A servo pinion of 13 teeth, module 1.3 and 20° pressure angle, has to turn a gripper's jaw through 97° at a ratio of 16 to 13. The pinion's shaft is 18.85 mm from the jaw's M3 pivot, on which this part also turns, and a second M3 bolt ties it to the jaw 11.03 mm from the pivot. Spacer rings of 8 mm diameter separate it from the jaw at both screws. A fixed screw head, 5.6 mm across, stands 16.9 mm from the pivot and reaches slightly into the part's plane; seen from the pivot, it stays at least 87° away from the second bolt throughout the travel. At servo stall the torque here is 0.16 N m. Pupils assemble it, so a wrong way up should not matter. Dry classroom use, 3,000 pieces a year.

The centre distance and ratio give 16 teeth of module 1.3, with a pitch radius of 10.4 mm. I laser-cut them in 3 mm plywood. The tips reach 11.7 mm, which clears the fixed screw head, 14.1 mm from the pivot at its nearest. The arm's end reaches 15.0 mm, but it stays at least 87° round the pivot from that head, so it clears too.

The travel uses 4.3 pitches, so nine teeth are enough. They sit opposite the arm and symmetrically about its line, and the piece works either way up.

The arm is 8 mm wide, the same as the spacer rings, so they bear on their full face. Bolt and pivot together carry the torque to the jaw: 0.16 N m over 11 mm is 15 N on the bolt.

The teeth are the weak point. At stall one tooth may take 15 N at its tip, about 18 MPa where the root fillet begins. Root fillets of 0.5 mm help, but repeated stalls need a test.

The model, in CadQuery:

```python
"""Grip gear. It turns on the right jaw's pivot, and its arm along -x is bolted to the finger; it fits either way up."""

from math import acos, cos, degrees, dist, radians, sin, tan
import cadquery as cq

T = 3  # plywood
M3_HOLE = 3.2
SPACER_D = 8
MODULE = 1.3
PRESSURE_ANGLE = 20
BACKLASH = 0.16
GEAR_TEETH = 16
GEAR_SECTOR = 9
DEDENDUM, ROOT_FILLET = 1.25 * MODULE, 0.38 * MODULE
JAW_PIN = (-11, 0.8)


def polar(radius, angle):
    return radius * cos(radians(angle)), radius * sin(radians(angle))


def holes(points, d=M3_HOLE):
    return cq.Workplane("XY").pushPoints(points).circle(d / 2).extrude(T)


def bar(start, end, width):
    return cq.Workplane("XY").center((start + end) / 2, 0).slot2D(end - start + width, width).extrude(T)


def tooth(teeth):
    # One tooth along +x; each flank is an arc through three points of the involute
    pitch = MODULE * teeth / 2
    base = pitch * cos(radians(PRESSURE_ANGLE))
    involute = lambda r: degrees(tan(acos(base / r)) - acos(base / r))
    half = lambda r: 90 / teeth - degrees(BACKLASH / 4 / pitch) + involute(pitch) - involute(r)
    upper, lower = ([polar(r, way * half(r)) for r in (base, pitch + MODULE / 4, pitch + MODULE)] for way in (1, -1))
    return (
        cq.Workplane("XY")
        .moveTo(0, 0)
        .lineTo(*lower[0])
        .threePointArc(lower[1], lower[2])
        .lineTo(*upper[2])
        .threePointArc(upper[1], upper[0])
        .close()
        .extrude(T)
    )


def sector(lever, teeth, first, count):
    """A gear of so many teeth at the root of the lever. Only count of them are cut, from the angle first on."""
    root, profile = MODULE * teeth / 2 - DEDENDUM, tooth(teeth)
    body = lever.union(cq.Workplane("XY").circle(root).extrude(T))
    for i in range(count):
        body = body.union(profile.rotate((0, 0, 0), (0, 0, 1), first + i * 360 / teeth))
    return (
        body.edges("|Z")
        .filter(lambda e: abs(dist((0, 0), (e.Center().x, e.Center().y)) - root) < 0.01)
        .fillet(ROOT_FILLET)
    )


pin = -dist((0, 0), JAW_PIN)
gear = sector(bar(pin, 0, SPACER_D), GEAR_TEETH, -(GEAR_SECTOR - 1) * 180 / GEAR_TEETH, GEAR_SECTOR)
gear = gear.cut(holes([(0, 0), (pin, 0)]))

result = gear
```
